- Stands over a robot joint's brake and holds two circuit boards and a bearing. z = 0 is its seat on the brake plate.
- Brake plate: 80 mm pilot, 1.5 mm high; four M3 threads on an 89 mm circle, first at 30°.
- Brake: 72 mm across, up to z = 16.5.
- Encoder rings: 65 mm across, under the encoder board; their hub, 26 mm across, ends at z = 25.
- Encoder board: 79.9 × 1.6 mm, front face at z = 22.4, concentric within hundredths; three M2.5 screws on a 72.5 mm circle, first at 90°; plug at 270°.
- Cable tube: 20 mm, ends at z = 30.4, in a 20 × 27 × 4 bearing.
- Drive board: underside at z = 33.6; four M3 studs on an 88 mm circle at 45°; a hot patch of 16 × 40 mm to cool, its middle 21 mm off the axis toward 180°.
- Wires pass at 0°, 90°, 180° and 270°, inside the housing's 109 mm bore.
- 1,800 a year.

Concentricity decides the process. One 80 mm bore takes both the brake plate's pilot and the encoder board, and it is turned in the same holding as the tube bearing's seat. The readers then run true to the rings.

6061-T6 also carries heat. The roof is 4.6 mm thick, and four bosses hold the drive board 3.2 mm above it. A 5 W/m K pad over the hot patch there has 0.0032 / (5 × 0.00064) = 1 K/W.

The body is 97 mm across, 6 mm clear of the housing. Four 28 mm wide ways are milled into its side for the wires. They stop at 43 mm radius, so a 3 mm wall keeps wires off the encoder rings. The lowest 15 mm is milled right through, which leaves four legs and lets the brake's and motor's leads out. A narrower slot, 18 mm wide, passes the encoder plug. It runs through the roof and the 3 mm wall, so at 270° the wall is open: only the encoder board's own leads may pass there, and they must stay above the board.

Deep counterbores leave 15 mm under the heads of M3 × 20 screws. The encoder board's threads run right through the roof.

CAD program (CadQuery, mm):

```python
"""Large bridge. z = 0 is the whole joint's origin; the seat on the brake plate lies at z = 83.5."""

import cadquery as cq

SEAT_PRESS = 0.005
PITCH = {3: 0.5}
CLEARANCE = {3: 3.4}

r = 59
tube_bearing = (10, 13.5, 4)
plate_top = 85
brake_h = 15
bridge, bridge_circle, slot_end, pillar_r = (40, 48.5), 44.5, 20, 44
notch = (43, 24)

RING, READ_GAP = 2, 1.4  # encoder ring, and from it to the board: a 0.9 reader and 0.5 of air
BRIDGE_PILOT = 1.5
BRIDGE_GRIP = 15
LEDGE, HEADROOM, ROOF, BOSS = 6.5, 1.8, 4.6, (3.5, 3.2)  # the bridge's seat for the encoder board, and its bosses for the drive board
PLUG_SLOT, WAY_CORNER = 18, 4  # the bridge's slot for the encoder plug, and the corners of its ways
BOARD = 1.6
STUD = 8
READER_SCREW = (2.5, 5)
READER_THREAD = HEADROOM + ROOF
PILLAR_TURN = 45
BRIDGE_TURN = 30

bridge_z = plate_top - BRIDGE_PILOT
brake_top = plate_top + brake_h
shaft_end = brake_top + 2
ring_top = shaft_end + 0.5 + RING
reader_z = ring_top + READ_GAP
roof_z = reader_z + BOARD + HEADROOM
board_z = roof_z + ROOF + BOSS[1]

# One bore takes the plate's pilot and the encoder board, and is turned in one holding with the tube bearing's seat.
(inner, outer), seat, ledge, top = bridge, tube_bearing[1] - SEAT_PRESS, reader_z + BOARD, roof_z + ROOF
hole, lip = tube_bearing[1] - 1, roof_z + tube_bearing[2]
bridge_profile = [
    (hole, top), (hole, lip), (seat, lip), (seat, roof_z + 0.3), (seat + 0.3, roof_z),
    (inner - LEDGE, roof_z), (inner - LEDGE, ledge), (inner, ledge),
    (inner, bridge_z + 0.3), (inner + 0.3, bridge_z), (outer, bridge_z), (outer, top),
]

# Direction, inner end and width of the ways for the wires: four pass outside the wall that guards the encoder rings;
# the last, for the encoder plug, cuts through it.
bridge_ways = [*[(turn, notch[0], notch[1] + 4) for turn in range(0, 360, 90)], (270, slot_end, PLUG_SLOT)]

seat_plane = cq.Workplane("XY", origin=(0, 0, bridge_z))
ledge_plane = cq.Workplane("XY", origin=(0, 0, ledge))
top_plane = cq.Workplane("XY", origin=(0, 0, top))
board_plane = cq.Workplane("XY", origin=(0, 0, board_z))

part = (
    cq.Workplane("XZ")
    .polyline(bridge_profile).close()
    .revolve(360, (0, 0, 0), (0, 1, 0))
    .copyWorkplane(board_plane)
    .polarArray(pillar_r, PILLAR_TURN, 360, 4)
    .circle(BOSS[0])
    .extrude(-BOSS[1])
)

for turn, way_end, width in bridge_ways:
    way = (
        seat_plane.center(way_end + r / 2, 0)
        .rect(r, width)
        .extrude(board_z - bridge_z)
        .edges("|Z").fillet(WAY_CORNER)
    )
    part = part.cut(way.rotate((0, 0, 0), (0, 0, 1), turn))

for turn, _, width in bridge_ways[:2]:
    way = seat_plane.rect(2 * r, width).extrude(brake_h)
    part = part.cut(way.rotate((0, 0, 0), (0, 0, 1), turn))

# Screws down into the brake plate
part = (
    part.copyWorkplane(top_plane)
    .polarArray(bridge_circle, BRIDGE_TURN, 360, 4)
    .cboreHole(CLEARANCE[3], 6, top - bridge_z - BRIDGE_GRIP)
)

# Blind threads for the pillars, with the tap drill's run-out
part = (
    part.copyWorkplane(board_plane)
    .polarArray(pillar_r, PILLAR_TURN, 360, 4)
    .hole(3, STUD)
    .polarArray(pillar_r, PILLAR_TURN, 360, 4)
    .hole(3 - PITCH[3], STUD + 2 * PITCH[3])
)

# Reader screws, up from the ledge
part = (
    part.copyWorkplane(ledge_plane)
    .polarArray(inner - LEDGE / 2 - 0.5, 90, 360, 3)
    .circle(READER_SCREW[0] / 2)
    .cutBlind(READER_THREAD)
)

result = part
```
